Three of these join soft silicone hoses to an acetal valve block in each hand-held pump, 90,000 a year in all. The hose has a 2.5 mm bore and is 4 mm outside. The block offers a hole 2.5 mm in diameter and at least 3.15 deep, with a flat seat round its mouth, 5.4 mm across in one place and only 4.36 mm wide in the other two; in two of the three places the hole goes on as a 1.3 mm air passage. The joint carries air at up to 30 kPa above or below room pressure and must stay tight for years without glue, although acetal slowly creeps under load. The hose is pushed on by hand at assembly and is not removed in use.

Free-cutting brass, turned from bar: the wall is only 0.5 mm under the shank's groove, and it must not yield as the plastic round it does.

The shank is 2.56 mm, so it presses into the hole with 0.06 mm of interference. It is 3 mm long and stops on its flange before it reaches the hole's bottom. A groove 0.6 mm wide, down to 2.3 mm, lets the acetal creep in and lock the shank, so its relaxing helps to hold the joint.

The flange is 4.2 mm across, inside the narrowest seat of 4.36 mm by 0.08 mm on each side. The barb's tip is 2.5 mm across, the hose's own bore, and widens to a crest of 3.25, which stretches the hose by 30%. The 1.3 mm bore continues the air passage at the same size. Every diameter is cut from one end, and the barb's tip is parted off last.

CAD program (build123d, mm):

```python
"""Hose nipple."""

from build123d import *

ADD, CUT = Mode.ADD, Mode.SUBTRACT
BARB_L = 5.5
BARB_D = 2.9
BARB_CREST = 3.25
BARB_BORE = 1.3
NIPPLE_SHANK = 2.56
NIPPLE_L = 3
NIPPLE_RIM = 4.2
NIPPLE_FLANGE = 1
NIPPLE_GROOVE_D = 2.3
NIPPLE_GROOVE_W = 0.6
NIPPLE_GROOVE_Z = -1.8


def turned(profile, place=Location(), mode=ADD):
    """Revolves (diameter, height) points about the z axis of a place."""
    with BuildPart() as part:
        with BuildSketch(Plane.XZ):
            Polygon(*[(d / 2, z) for d, z in profile], align=None)
        revolve(axis=Axis.Z)
    add(place * part.part, mode=mode)


z = NIPPLE_FLANGE
with BuildPart() as nipple:
    turned([(BARB_BORE, -NIPPLE_L), (NIPPLE_SHANK - 0.4, -NIPPLE_L), (NIPPLE_SHANK, 0.3 - NIPPLE_L), (NIPPLE_SHANK, 0), (NIPPLE_RIM, 0),
            (NIPPLE_RIM, z), (BARB_D, z), (BARB_D, z + 2.5),
            (BARB_CREST, z + 2.5), (BARB_CREST, z + 2.8), (BARB_D - 0.4, z + BARB_L), (BARB_BORE, z + BARB_L)])
    turned([(NIPPLE_GROOVE_D, 0), (NIPPLE_RIM, 0), (NIPPLE_RIM, NIPPLE_GROOVE_W), (NIPPLE_GROOVE_D, NIPPLE_GROOVE_W)], Pos(0, 0, NIPPLE_GROOVE_Z), CUT)

result = nipple.part
```
